- Job: closes the opening on top of a welding robot's rear connector box, through which the encoder battery is changed every few years.
- Datum: the centre of the opening, on the box's flat top; x runs to the rear.
- Opening: 70 mm in x by 152 mm in y, corners R6, in 2 mm steel sheet.
- Four M4 clinch nuts sit under the sheet at x ±31, y ±86.
- The flat top ends 47 mm behind the datum and 110 mm to each side.
- Load: a hand leaning on it.
- Surroundings: indoors, with welding fume, grinding dust and some spatter from above.
- Needed: 300 a year, one per robot.

The lid only has to bridge the hole and reach its nuts, so it is a flat plate with no bends. I cut it by laser from 2 mm DC01, the same sheet thickness as the box top, and powder-coat it black against rust.

It measures 86 x 190 mm. That laps the opening by 8 mm at front and rear and by 19 mm at the sides, where the nuts are, and stays 4 mm inside the rear edge. The holes are 4.5 mm, to take up the scatter of the clinch nuts, and their centres lie 9 mm from the side edges. Corners of R5 spare the hands of whoever changes the battery.

It closes metal to metal. That keeps spatter out but is no dust seal.

The part in CadQuery (millimetres):

```python
"""Box lid. The opening's centre, the brief's datum, is at x = 273, y = 0 here; z = 0 lies on the box's top."""

import cadquery as cq

CLEAR = {3: 3.4, 4: 4.5, 5: 5.5, 6: 6.6, 8: 9, 10: 11}

BOX_SHEET = 2

BOX_LID_SCREWS = [(x, y) for x in (242, 304) for y in (-86, 86)]

result = (
    cq.Workplane("XY")
    .moveTo(273, 0)
    .rect(316 - 230, 95 + 95)
    .extrude(BOX_SHEET)
    .edges("|Z")
    .fillet(5)
    .cut(cq.Workplane("XY").pushPoints(BOX_LID_SCREWS).circle(CLEAR[4] / 2).extrude(BOX_SHEET))
)
```
